Students work beside this robot arm, so its moving upper link should be easy to see. The cover wraps the link's underside and both flanks.

Coordinates: x along the link from the shoulder axis, y up, z across from the middle plane.

- The link is 66 mm wide here, with its underside at y = −8.5, its top at 26.5, and 5 mm rounds on its long edges.
- Four 2.4 mm pilot holes for 3 mm countersunk tapping screws open downward at x = 115 and 170, z = ±21.
- Raised bars, 1 mm high, end at x = 110 on the flanks and must stay visible.
- The cover must end before x = 200, where the link's side plates widen.
- It goes on from below after the link is built, and carries nothing but a hand's grip.
- Needed: 300 a year, without tooling cost.

A U-shaped shell slides on from below and needs no joint of its own. I print it in bright PLA, which is enough for a piece that carries no load.

The floor is 2 mm thick and bears on the link's underside. The flanks stand 0.2 mm clear of the link and are 1.8 mm thick. They stop at y = 18.5, which leaves the top open for fitting. Four countersunk holes in the floor meet the pilots.

The shell runs to x = 196. Its other end slants from x = 94 at the bottom toward 122 at the top, which keeps it behind the raised bars.

It is printed standing on the square end, so the U needs no support inside. Six triangular windows pierce each flank; their slanted edges lie near 45° in that position, so they print without support too.

The model, in CadQuery:

```python
"""Upper arm cover."""

import cadquery as cq

UPPER_LENGTH = 264
M3_CLEAR = 3.4
TAPPER_HEAD = 5.6
PLAY = 0.2  # round printed pieces
SHEET = 3
LARGE_LENGTH = 57
REAR_SPACER = 3
UPPER_INNER = (LARGE_LENGTH + REAR_SPACER) / 2
UPPER_OUTER = UPPER_INNER + SHEET
UPPER_TOP = 26.5
UPPER_BOTTOM = -8.5
UPPER_ROUND = 5
COVER_WALL = 2
UPPER_COVER = [(92, -13), (196, -13), (196, 18.5), (122, 18.5)]
UPPER_COVER_ROUND = 8
UPPER_WINDOWS = [(123, 1.5, 13, 7), (134, 9, 13, -7), (143.5, 1.5, 10, 5), (152.5, 7, 10, -5), (161.5, 1.5, 10, 5), (171, 4.5, 7, -3)]  # x, base line, width, height
UPPER_COVER_SCREWS = [(115, 21), (170, 21)]


def both_sides(points):
    return [*points, *[(x, -y) for x, y in points]]


def side_bar(outer, bottom, top, radius):
    """A long bar with the rounded section (z, y) across the link."""
    return (
        cq.Workplane("ZY", origin=(0, (bottom + top) / 2, 0))
        .rect(2 * outer, top - bottom)
        .extrude(UPPER_LENGTH, both=True)
        .edges("|X")
        .fillet(radius)
    )


def windows(rows, reach):
    triangles = cq.Workplane("XY")
    for x, base, width, height in rows:
        triangles = triangles.polyline([(x - width / 2, base), (x + width / 2, base), (x, base + height)]).close()
    return triangles.extrude(reach, both=True)


def link_cover(outline, corner_round, cutouts, outer, bottom, top, radius):
    """A shell that fits over the link, trimmed to its outline and pierced by triangles."""
    reach = outer + 2 * COVER_WALL
    outside = side_bar(outer + COVER_WALL, bottom - COVER_WALL, top + COVER_WALL, radius + COVER_WALL)
    inside = side_bar(outer + PLAY, bottom, top, radius)
    trim = (
        cq.Workplane("XY")
        .polyline(outline)
        .close()
        .extrude(reach, both=True)
        .edges("|Z")
        .edges(">Y")
        .edges("<X")
        .fillet(corner_round)
    )
    return outside.cut(inside).intersect(trim).cut(windows(cutouts, reach))


cover = link_cover(UPPER_COVER, UPPER_COVER_ROUND, UPPER_WINDOWS, UPPER_OUTER, UPPER_BOTTOM, UPPER_TOP, UPPER_ROUND)

# Countersunk clearance holes
result = (
    cover.copyWorkplane(cq.Workplane("XZ", origin=(0, UPPER_BOTTOM - COVER_WALL, 0)))
    .pushPoints(both_sides(UPPER_COVER_SCREWS))
    .cskHole(M3_CLEAR, TAPPER_HEAD, 90)
)
```
